Behind the tilting wrist of a welding robot a motor sticks out and must be covered against spatter and dust. Measured from the tilt axis, with x forward along the tool's axis, the wrist ends in a flat face at x = -24, the motor is 40 mm square, centred 37.2 mm above the tool's axis, and reaches x = -67.5, and its wires need 10 mm of depth behind that face, lower down. The cover is held by three M4 threads in the face, at (-15, -28), (13, -27) and (21, 2) mm to the left, looking forward, and up; it swings between two cheeks 58 mm apart, and past a frame that allows a radius of 100 mm about the tilt axis. It bears only its own weight and knocks, and 1,500 are needed a year.

The motor and its wires set the shape. A plain box deep enough for the motor would clear the frame too, with its low corner 83 mm from the tilt axis, but it would carry needless bulk low down, so the cover is stepped: a square hump to x = -74 round the motor, and a shallow part to x = -42 over the wires.

The hump is 54 mm wide outside and 45 inside at the joint. After draft the motor still has about 1.5 mm at each side and 2.5 at its end. The hump's far corner is 97 mm from the tilt axis before rounding, and the rounded edge brings it further in.

There is no undercut and no core, so a permanent mould pays at this number. A356 fills the hump's walls of 4 to 4.5 mm and is light on a moving wrist. Only the joint face is machined, and the screw holes drilled. The M4 heads sink into counterbores 13 mm from the face. The shallow part's edge is rounded by only 4 mm, because a 7 mm rounding would cut into the counterbore at (21, 2) and leave its head up to 1.1 mm proud of the rim at the outer side. With 4 mm the counterbore's rim still covers the head by 0.4 mm there, and nothing can catch on the heads.

The model, in build123d:

```python
"""Wrist tail."""

import math
from functools import cache
from build123d import *

DRAFT = 1.2
STOCK = 2  # on the machined faces of castings
CLEAR = {3: 3.4, 4: 4.5, 5: 5.5, 6: 6.6, 8: 9, 10: 11, 12: 13.5, 16: 17.5}
COUNTERBORE = {3: 6.5, 4: 8, 5: 9.5, 6: 11}
CENTRE = ((0, 0),)


def both(v, about=0):
    return about - v, about + v


SMALL_FRAME = 40
J6_MODULE = 0.6
J6_PINION = 12
J6_WHEEL = 112
J6_MOTOR_AT = (0, J6_MODULE * (J6_PINION + J6_WHEEL) / 2)
WRIST_HALF = 40
WRIST_FAR = -28
WRIST_NEAR = 28
HUMP_HALF = 27.5
WRIST_BACK = -24
TAIL_END = -74
TAIL_LOW_END = -42
WIRE_ROOM_Y = 16
TAIL_SCREWS = [(-15, -28), (13, -27), (21, 2)]
ADD = Mode.ADD
CUT = Mode.SUBTRACT
WAY = {"x": Vector(1, 0, 0), "y": Vector(0, 1, 0), "z": Vector(0, 0, 1)}


def across(axis, at):
    return {"x": Plane.YZ.offset(at), "y": Plane.XZ.offset(-at), "z": Plane.XY.offset(at)}[axis]


def outline(*corners):
    """A sketch through corners (u, v), or (u, v, radius) where they are rounded."""
    with BuildSketch(mode=Mode.PRIVATE) as sketch:
        points = [c[:2] for c in corners]
        area = sum(a[0] * b[1] - a[1] * b[0] for a, b in zip(points, points[1:] + points[:1]))
        Polygon(*(points if area > 0 else points[::-1]), align=None)
        for u, v, radius in (c for c in corners if len(c) == 3 and c[2]):
            fillet(sketch.vertices().sort_by_distance((u, v, 0))[0], radius)
    return sketch.sketch


def oblong(us, vs, radius=0):
    return outline((us[0], vs[0], radius), (us[1], vs[0], radius), (us[1], vs[1], radius), (us[0], vs[1], radius))


def pad(axis, sketch, start, end, mode=ADD, draft=0, edge=0):
    """Extrudes a sketch along an axis, narrowing by the draft, with the far edge rounded."""
    way = WAY[axis] * math.copysign(1, end - start)
    solid = extrude(across(axis, start) * sketch, abs(end - start), dir=way, taper=draft, mode=Mode.PRIVATE)
    if edge:
        solid = solid.fillet(edge, solid.faces().sort_by(Axis((0, 0, 0), way))[-1].edges())
    add(solid, mode=mode)


def turned(axis, profile, at=CENTRE, mode=ADD):
    """Revolves a profile of (diameter, place on the axis[, radius]) about an axis through each point."""
    sign = -1 if axis == "y" else 1
    solid = revolve(Plane.XZ * outline(*[(p[0] / 2, sign * p[1], *p[2:]) for p in profile]), Axis.Z, mode=Mode.PRIVATE)
    add([across(axis, 0) * Pos(*point) * solid for point in at], mode=mode)


def hole(axis, d, mouth, floor, at=CENTRE, lead=0):
    rim = [(d + 2 * lead, mouth), (d, mouth + math.copysign(lead, floor - mouth))] if lead else [(d, mouth)]
    turned(axis, [(0, mouth), *rim, (d, floor), (0, floor)], at, CUT)


@cache
def wrist_tail_casting():
    with BuildPart() as tail:
        start, z = WRIST_BACK + STOCK, J6_MOTOR_AT[1]
        far, near, half = WRIST_FAR + 0.3, WRIST_NEAR - 0.3, WRIST_HALF - 1.5
        pad("x", outline((far, -half, 13), (near, -half, 18), (near, 37, 10), (far, 37, 10)), start, TAIL_LOW_END, draft=3, edge=4)  # a rounding of 7 would bare the screw head at (21, 2)
        pad("x", oblong(both(HUMP_HALF - 0.5), both(HUMP_HALF - 0.5, z), 12), start, TAIL_END, draft=DRAFT, edge=6)
        pad("x", oblong(both(SMALL_FRAME / 2 + 2.5), both(SMALL_FRAME / 2 + 2.5, z), 8), start, TAIL_END + 4, CUT, draft=DRAFT, edge=2)
        pad("x", oblong((-16, WIRE_ROOM_Y - 2), (-17, z), 8), start, TAIL_LOW_END + 5, CUT, draft=3, edge=2)
    return tail.part


with BuildPart() as tail:
    add(wrist_tail_casting())
    pad("x", oblong(both(100), both(100)), WRIST_BACK, WRIST_BACK + 5, CUT)
    hole("x", CLEAR[4], WRIST_BACK, TAIL_LOW_END, TAIL_SCREWS)
    hole("x", COUNTERBORE[4], TAIL_LOW_END - 1, WRIST_BACK - 13, TAIL_SCREWS)

result = tail.part
```
